Please design the fixed upper body of a pool robot. It closes the flanks above the hull and carries a hinged lid. It lives in chlorinated water and full sun.

All in mm: x from the middle, y rearward from the front axle, z above the floor.
- Hull: four posts with tops at z 140, at ±108, 38 and ±104, 276, for 4.2 mm screws driven from above.
- Filter basket: lifts out upward, 201 wide over its ears, y 14 to 165. The pump's outlet behind it, centred on y 209 and 76 across, must stay open to the lid.
- Lid: hinge axis at y 313, z 243. Two ribs 3 thick at x ±60 turn on 4 mm pins. Open at 100°, a heel 13.6 wide on each rib pushes up at z 249.5, between y 268 and 282, with 45 N.
- Handle recess in the front: half width 62 at z 113, 92 at z 148, 99.5 at z 235.
- Aerial's stalk: stands on the hull in one front corner, its foot centred on x -120.5, y -47, z 115. It is 22 wide, up to 24 deep and about 65 tall, and leans 8° rearward.
- Tracks: at x 142 to 180 on each side, their top at z 134. They move, and the flanks must stay clear of them.

Yearly need: 10,000.

Sun and a visible surface decide the material: ASA, moulded, with a 3 mm wall. The mould parts along the lower hem, and only the hinge eyes need slides.

The opening under the lid widens to about 205 mm, which leaves nearly 2 mm on each side of the basket's ears, and runs back to y 262 so that it also clears the pump's outlet. The hull's posts lie just outside it. Their screws sit at the bottom of deep wells, 8.8 mm wide at the foot and opening upward for draft.

Each lid rib passes through a 4 mm slot. Beside it an eye 9 mm across holds the pin over 16 mm of length, with a bore of 3.92 mm for a press fit. To carry the heel's 45 N, its stop is the roof of a small raised box, which two gussets tie to the rear wall.

The model, in FreeCAD:

```python
"""Shell."""

import FreeCAD as App
import Part
from FreeCAD import Vector
import math

WALL, SHELL_WALL = 2.5, 3
SKIRT = [(0, -55.5, 116), (58, -54.5, 116), (97, -53, 116), (124.5, -46, 117), (140, -26, 133), (143.5, -13, 135), (145.5, 4, 137), (146.5, 27, 138), (147, 62, 138),
    (147, 140, 138), (146, 265, 138), (145, 307, 138), (137, 329, 138), (114, 337, 138), (60, 339, 138), (0, 340, 138)]
LOW_CREASE = [(133.5, -12, 163.5), (134.5, 2, 169), (135.5, 24, 173), (136, 60, 176.5),
    (135.5, 140, 182), (134, 255, 190), (132, 290, 192), (123, 310, 194), (103, 319, 194), (55, 323, 195), (0, 324, 195)]
HIGH_CREASE = [(130.5, -14, 173), (131, -2, 186), (132.5, 20, 197.5), (133.5, 54, 202.5),
    (133, 140, 209), (132, 253, 218), (130, 287, 221), (121, 307, 222), (101, 316, 223), (54, 320, 223), (0, 321, 223)]
SHOULDER = [(0, -40, 214), (48, -39.5, 214), (80, -36.5, 214), (98, -28.5, 214), (108.5, -15, 214), (111.5, -6, 214), (114, 6, 217), (116.5, 23, 222), (118, 52, 228),
    (118, 140, 236), (117, 250, 245), (115, 281, 247), (107, 299, 249), (90, 308, 249), (48, 312, 250), (0, 313, 250)]
BAND_TIP = (0.25, 0.26)  # where the creases end, as shares of the way from skirt to shoulder
CHEEK = [((0, 107.5), (0, -52, 113)), ((30, 107.5), (30, -51.8, 113)), ((56, 107.5), (54, -51.2, 113)), ((66, 109.5), (63, -51, 114.8)), ((79, 121.5), (75, -49.6, 128)),
    ((93.5, 137), (86.5, -47.4, 142)), ((101.5, 152), (92.5, -44, 156)), ((107, 173), (94.5, -37.5, 175)), ((110.5, 189.5), (96, -28.5, 192)),
    ((113.5, 202), (97.5, -16.5, 208)), ((115, 212), (99, -2, 221))]
CHEEK_WALL, LEDGE, LEDGE_WALL = 3.3, (97.5, -13, 207.6, 21), 4.2  # the ledge on top of a cheek lies close under the lid's lip: x, y, z, and its fall outward in degrees
HEM = [(-55.5, 94), (-51, 101.5), (-43, 115.5), (-33, 128), (-15, 136.5), (10, 138)]
SEAM = [(-30, 193), (-10, 204), (10, 213), (30, 220), (55, 225), (100, 229.5), (200, 238), (340, 250)]
POCKET_EDGE, POCKET_BACK = [(62, 113), (92, 148), (99.5, 235)], 8
BAY = [(93, 4.5), (100, 12), (100, 50), (102, 60), (102, 262)]  # the opening under the lid, which passes inside the screw wells
WELLS, WELL_Z, WELL_D = [(108, 38), (104, 276)], 140, 8.8
HINGE = (313, 243)
HINGE_X = 60
KNUCKLE_D, EYE_END, HINGE_PIN, HINGE_HEAD, SLOT_W = 9, 78, 4, 5.2, 4
HEEL_RISE = 6.5
HEEL_W = 13.6
STOP = (263.5, 287)
STOP_GUSSET = [(263.5, 242), (263.5, 232), (312, 192), (320.6, 192), (319.7, 200), (319.3, 212), (317.8, 222), (315.7, 230), (310.8, 245.5)]
HANDLE_SPLIT = -32
STALK_AT = (-120.5, -47, 115)
BIG = (3.2, 4.5, 8.4)


def polar(r, degrees):
    return r * math.cos(math.radians(degrees)), r * math.sin(math.radians(degrees))


def tan(degrees):
    return math.tan(math.radians(degrees))


def unit(v):
    return Vector(v).normalize()


def both(half):
    """A whole outline from its left half."""
    return [*half, *((-p[0], *p[1:]) for p in half[::-1] if p[0])]


def polygon(points):
    """A closed polygon."""
    points = [Vector(*p) for p in points]
    return Part.makePolygon(points + points[:1])


def outline(points, radius=0):
    """A flat polygon with round corners; radius is one for all corners, or one for each."""
    points = [Vector(*p) for p in points]
    radii = radius if isinstance(radius, list) else [radius] * len(points)
    corners = []
    for a, b, c, r in zip(points[-1:] + points[:-1], points, points[1:] + points[:1], radii):
        if r:
            m, n = unit(a - b), unit(c - b)
            half = m.getAngle(n) / 2
            reach = r / math.tan(half)
            corners.append((b + m * reach, b + unit(m + n) * (r / math.sin(half) - r), b + n * reach))
        else:
            corners.append((b,))
    edges = []
    for corner, following in zip(corners, corners[1:] + corners[:1]):
        if len(corner) == 3:
            edges.append(Part.Arc(*corner).toShape())
        edges.append(Part.LineSegment(corner[-1], following[0]).toShape())
    return Part.Wire(edges)


def grown(points, by):
    """An anticlockwise polygon with its sides moved outward."""
    out = []
    for a, b, c in zip(points[-1:] + points[:-1], points, points[1:] + points[:1]):
        m, n = (unit(Vector(q[1] - p[1], p[0] - q[0], 0)) for p, q in ((a, b), (b, c)))
        way = (m + n) * (by / (1 + m.dot(n)))
        out.append((b[0] + way.x, b[1] + way.y))
    return out


def ruled(*wires):
    return Part.makeLoft(list(wires), True, True)


def block(x0, x1, y0, y1, z0, z1, r=0, draft=1):
    """A box with round corners that has these sizes at z0 and narrows by its draft toward z1."""
    corners, lean = [(x0, y0), (x1, y0), (x1, y1), (x0, y1)], abs(z1 - z0) * tan(draft)
    return ruled(outline([(x, y, z0) for x, y in corners], r),
        outline([(x, y, z1) for x, y in grown(corners, -lean)], r and max(r - lean, 0.3)))


def peg(d, z0, z1, at=(0, 0), draft=0.75):
    """A round boss or hole of diameter d at z0 that narrows by its draft up to z1."""
    base, up, h = Vector(*at, z0), Vector(0, 0, 1), z1 - z0
    return Part.makeCone(d / 2, d / 2 - h * tan(draft), h, base, up) if draft else Part.makeCylinder(d / 2, h, base, up)


def spline(points, **conditions):
    """A smooth edge through points."""
    curve = Part.BSplineCurve()
    curve.interpolate([Vector(*p) for p in points], **conditions)
    return curve.toShape()


def clamped_spline(points, start, end, parameters):
    """A smooth edge through points at these parameters, with exact derivatives at its ends."""
    n = len(points) - 1
    h = [parameters[i + 1] - parameters[i] for i in range(n)]
    chords = [(points[i + 1] - points[i]) / h[i] for i in range(n)]

    # Derivatives at the points, for continuous curvature
    slopes, ratios = [start], [0.0]
    for i in range(1, n):
        lead = 2 * (h[i - 1] + h[i]) - h[i] * ratios[-1]
        slopes.append(((chords[i - 1] * h[i] + chords[i] * h[i - 1]) * 3 - slopes[-1] * h[i]) / lead)
        ratios.append(h[i - 1] / lead)
    slopes.append(end)
    for i in range(n - 1, 0, -1):
        slopes[i] = slopes[i] - slopes[i + 1] * ratios[i]

    poles = [points[0]]
    for i in range(n):
        before = h[i - 1] if i else 0.0
        poles.append(points[i] + (slopes[i] * (before + h[i]) + slopes[i + 1] * before) / 3 - chords[i] * before)
    poles += [points[n] - end * (h[-1] / 3), points[n]]
    curve = Part.BSplineCurve()
    curve.buildFromPolesMultsKnots(poles, [4] + [1] * (n - 1) + [4], parameters, False, 3)
    return curve.toShape()


def enclosed(faces):
    """The solid that these faces close in."""
    skin = Part.makeCompound(faces)
    skin.sewShape()
    solid = Part.makeSolid(skin.Shells[0])
    if not solid.isValid():
        solid.fix(1e-6, 1e-6, 1e-3)
    return solid


def across(edges, half=200):
    """A side outline, drawn in y and z, run across the whole width."""
    return Part.Face(Part.Wire(edges)).translated(Vector(-half, 0, 0)).extrude(Vector(2 * half, 0, 0))


def under(curve, by=0.0):
    """All that lies under a smooth side line, sunk by so much square to itself."""
    line = spline([(0, y, z) for y, z in curve])
    spots = [line.Curve.parameterAtDistance(line.Length * (k / 16) ** 1.8, line.FirstParameter) for k in range(17)]
    points = [line.valueAt(t) - Vector(1, 0, 0).cross(line.tangentAt(t)) * by for t in spots]
    a, b = points[0], points[-1]
    corners = [b, Vector(0, 420, b.z), Vector(0, 420, 0), Vector(0, -120, 0), Vector(0, -120, a.z - 40), a]
    return across([spline(points), *Part.makePolygon(corners).Edges])


def pace(rings):
    """Distances along rows of points that run side by side."""
    run = [0.0]
    for k in range(len(rings[0]) - 1):
        run.append(run[-1] + sum((r[k + 1] - r[k]).Length for r in rings) / len(rings))
    return run


def sunk(rings, by):
    """Rings of points moved into the body that they enclose."""
    out = []
    for k, ring in enumerate(rings):
        row = []
        for i, p in enumerate(ring):
            a, b = p - ring[i - 1], ring[(i + 1) % len(ring)] - p
            along = unit(a) * b.Length + unit(b) * a.Length
            normals = [unit(along.cross(rings[j + 1][i] - rings[j][i])) for j in (k - 1, k) if 0 <= j < len(rings) - 1]
            way = unit(sum(normals, Vector()))
            row.append(p - way * (by / way.dot(normals[0])))
        out.append(row)
    return out


def shell_body(depth=0.0):
    """The shell's flanks, or a surface so deep under them: one face round the front, and three bands behind it."""
    tip, mirrored = len(SKIRT) - len(LOW_CREASE) - 1, lambda p: Vector(-p.x, p.y, p.z)
    creases = [[tuple(Vector(*p) + (Vector(*q) - Vector(*p)) * share) for p, q in zip(SKIRT[:tip + 1], SHOULDER)] + crease
        for share, crease in zip(BAND_TIP, (LOW_CREASE, HIGH_CREASE))]
    skirt, low, high, top = sunk([[Vector(*p) for p in both(ring)] for ring in (SKIRT, *creases, SHOULDER)], depth)
    for ring, share in zip((low, high), BAND_TIP):
        ring[:tip + 1] = [p + (q - p) * share for p, q in zip(skirt[:tip + 1], top)]
        ring[-tip] = mirrored(ring[tip])
    foot = [p + (q - p) * ((80 - p.z) / (q.z - p.z)) for p, q in zip(skirt, low)]
    roof = [Vector(p.x * 0.8, 150 + (p.y - 150) * 0.8, 275) for p in top]

    # All bands leave the front face flush with it
    run, rise = pace([foot, top]), top[tip] - foot[tip]
    slope = lambda ring: (ring[tip + 1] - ring[tip - 1]) / (run[tip + 1] - run[tip - 1])
    ways = {"foot": slope(foot), "top": slope(top), "roof": slope(roof)}
    for name, ring in (("low", low), ("high", high)):
        way = ways["foot"] + (ways["top"] - ways["foot"]) * ((ring[tip] - foot[tip]).Length / rise.Length)
        ways[name] = way + rise * (((ring[tip + 1] - ring[tip]).z / (run[tip + 1] - run[tip]) - way.z) / rise.z)
    rings = {"foot": foot, "low": low, "high": high, "top": top, "roof": roof}
    front = {name: clamped_spline(rings[name][-tip:] + rings[name][:tip + 1], mirrored(ways[name]) * -1, ways[name],
        [-s for s in run[tip:0:-1]] + run[:tip + 1]) for name in ("foot", "top", "roof")}
    rear = {name: clamped_spline(ring[tip:1 - tip], ways[name], mirrored(ways[name]) * -1, run[tip:1 - tip]) for name, ring in rings.items()}
    faces = [Part.makeRuledSurface(a, b) for edges in (list(front.values()), list(rear.values())) for a, b in zip(edges, edges[1:])]
    return enclosed([*faces, *(Part.Face(Part.Wire([front[name], rear[name]])) for name in ("foot", "roof"))])


def cheek_recess():
    """What the cheeks take off the front of the flanks; its floor lies inside the pocket's mouth."""
    flanks = shell_body()
    creases, edges = both([crease for crease, _ in CHEEK]), both([edge for _, edge in CHEEK])
    creases, edges = (row[len(CHEEK):] + row[:len(CHEEK)] for row in (creases, [Vector(*p) for p in edges]))
    creases = [min((v.Point for v in flanks.common(Part.makeLine(Vector(x, -100, z), Vector(x, 100, z))).Vertexes), key=lambda p: p.y) for x, z in creases]
    wide = [p + (p - q) * 0.8 for p, q in zip(creases, edges)]
    narrow = [q + unit(q - p) * 2.5 for p, q in zip(creases, edges)]
    wide, narrow = ([*ring, Vector(ring[-1].x, ring[-1].y, 245)] for ring in (wide, narrow))
    rings = [[Vector(p.x, -90, p.z) for p in wide], wide, narrow, [Vector(p.x * 0.85, -41 + (p.z - 113) * 0.38, p.z + 4) for p in narrow]]
    run = pace([creases, edges])
    return ruled(*(Part.Wire([spline(ring, Parameters=run), *Part.makePolygon([ring[-1], top, Vector(-top.x, top.y, top.z), ring[0]]).Edges])
        for *ring, top in rings))


def deck(depth=0.0):
    """All that lies under the shell's deck, or so deep under it; in front it rises to the ledges of the cheeks."""
    x, y, z, fall = LEDGE
    z -= depth and depth + LEDGE_WALL - SHELL_WALL
    ledge = both([(x - 5, z + 5 * tan(fall)), (x + 30, z - 30 * tan(fall)), (x + 30, 150)])
    return under(SEAM, depth).fuse(ruled(*(polygon([(a, end, h + (end - y) * tan(1.5)) for a, h in ledge]) for end in (-70, POCKET_BACK))))


def shell_solid(depth=0.0):
    """The shell's outside, or a surface so deep under it."""
    recess = cheek_recess().translated(Vector(0, depth * CHEEK_WALL / SHELL_WALL, 0))
    return shell_body(depth).common(deck(depth)).cut(recess)


def hem_cut():
    """All that lies under the shell's hem."""
    line = [Vector(0, y, z) for y, z in HEM]
    corners = [line[-1], Vector(0, 420, line[-1].z), Vector(0, 420, 0), Vector(0, -120, 0), Vector(0, -120, line[0].z), line[0]]
    return across([spline(line, InitialTangent=Vector(0, 1, 0.7), FinalTangent=Vector(0, 1, 0)), *Part.makePolygon(corners).Edges])


def pocket_outline(corners, by, y):
    return outline([(x, y, z) for x, z in grown(both(corners), by)], [10 + by, 40 + by, 0, 0, 40 + by, 10 + by])


def pocket_room(by, y0, y1, draft=1):
    """The handle pocket, grown by so much, from y0 back to y1, where its draft has narrowed it."""
    return ruled(*(pocket_outline(POCKET_EDGE, by - (y - HANDLE_SPLIT) * tan(draft), y) for y in (y0, y1)))


def oval(x, y, z, a, b):
    """An ellipse at height z, a to each side and b to front and rear."""
    return Part.Wire([spline([(x + a * u, y + b * v, z) for u, v in (polar(1, 90 + 22.5 * k) for k in range(16))], PeriodicFlag=True,
        Parameters=[float(k) for k in range(17)])])


def stalk_room(by=0.0):
    """The scoop in the shell's corner in which the stalk stands."""
    return ruled(oval(STALK_AT[0], STALK_AT[1] + 1, 75, 12.5 + by, 12.6 + by), oval(STALK_AT[0], STALK_AT[1] + 4.5, 215, 14.5 + by, 18.5 + by))


def pairs(points):
    """Places on the left, and their twins on the right."""
    return [(way * x, y) for x, y in points for way in (1, -1)]


def sideways(points, x0, x1):
    """A side outline, drawn in y and z, from x0 to x1."""
    return Part.Face(polygon([(x0, y, z) for y, z in points])).extrude(Vector(x1 - x0, 0, 0))


def along_x(shape, way, y, z, seam):
    """Lays a round feature that is drawn along z across the robot, to the left (1) or the right (-1), its seam turned to this side in y and z."""
    out, start = Vector(way, 0, 0), unit(Vector(0, *seam))
    place = App.Placement(Vector(0, y, z), App.Rotation(start, out.cross(start), out, "ZXY"))
    return shape.transformed(place.toMatrix())


def shell_skin():
    return shell_solid().cut([stalk_room(), *(peg(WELL_D, WELL_Z + WALL, 270, at, -0.6) for at in pairs(WELLS))])


def shell_room():
    return shell_solid(SHELL_WALL).cut([stalk_room(SHELL_WALL), *(peg(WELL_D + 4, WELL_Z, 270, at, -0.6) for at in pairs(WELLS))])


def hollowed(skin, room):
    """The wall between two bodies that stand on one plane."""
    (outer, *outside), (inner, *inside) = (sorted(body.Faces, key=lambda f: f.CenterOfMass.z) for body in (skin, room))
    return enclosed([*outside, *inside, *outer.cut(inner).Faces])


def shell_openings():
    """The handle's mouth, the filter bay and the holes in the screw wells."""
    bay = ruled(*(outline([(x, y, z) for x, y in grown(both(BAY), by)], [12 * (y == BAY[-1][1]) for _, y in both(BAY)]) for by, z in ((0, 200), (1.2, 300))))
    return [pocket_room(0.2, -70, POCKET_BACK + 4), bay, *(peg(BIG[1], WELL_Z - 1, WELL_Z + 5, at, 0) for at in pairs(WELLS))]


def shell_eye(way):
    """An eye for the hinge's pin; its seam lies buried in the deck."""
    return along_x(peg(KNUCKLE_D, HINGE_X, EYE_END, draft=0.6), way, *HINGE, (-1, 1))


def shell_eye_bore(way):
    """The pin's hole, and the groove along which its head comes in."""
    return [along_x(hole, way, *HINGE, (1, 0)) for hole in
        (peg(HINGE_PIN - 0.08, HINGE_X, EYE_END, draft=0), peg(HINGE_HEAD + 0.4, EYE_END, EYE_END + 25, draft=-0.5))]


def hinge_slot(way):
    x = way * HINGE_X
    return block(x - SLOT_W / 2, x + SLOT_W / 2, BAY[-1][1] - 5, HINGE[0] + 8, HINGE[1] - KNUCKLE_D / 2 - 0.5, 270, draft=-0.6)


def lid_stop(way):
    """A raised box on the deck, the gussets that tie it to the rear wall, and the room in it up to the face that the heel meets."""
    x, (y0, y1), roof, half = way * HINGE_X, STOP, HINGE[1] + HEEL_RISE, HEEL_W / 2 + 0.8
    gussets = [sideways(STOP_GUSSET, at - 2, at + 2).common(block(at - 1.2, at + 1.2, y0 - 5, 330, 247, 190, draft=0.5)) for at in (x - half - 1.4, x + half + 1.4)]
    low, lean = HINGE[1] - 5, (HEEL_RISE + 5) * tan(3.5)
    ends = sideways([(y0 + WALL, low), (y1 - WALL, low), (y1 - WALL - lean, roof), (y0 + WALL + lean, roof)], x - 20, x + 20)
    room = block(x - half, x + half, y0, y1, low, roof).common(ends)
    return block(x - half - WALL, x + half + WALL, y0, y1, HINGE[1], roof + SHELL_WALL, 2), gussets, room


shell = hollowed(shell_skin(), shell_room())
shell = shell.cut(hem_cut())
shell = shell.cut(shell_openings())

# The hinge's eyes and stops
boxes, gussets, rooms = zip(*(lid_stop(way) for way in (1, -1)))
shell = shell.fuse([*boxes, *gussets[0], *gussets[1], shell_eye(1), shell_eye(-1)]).removeSplitter()
shell = shell.cut([*rooms, hinge_slot(1), hinge_slot(-1), *shell_eye_bore(1), *shell_eye_bore(-1)])

result = shell.removeSplitter()
Part.show(result)
```
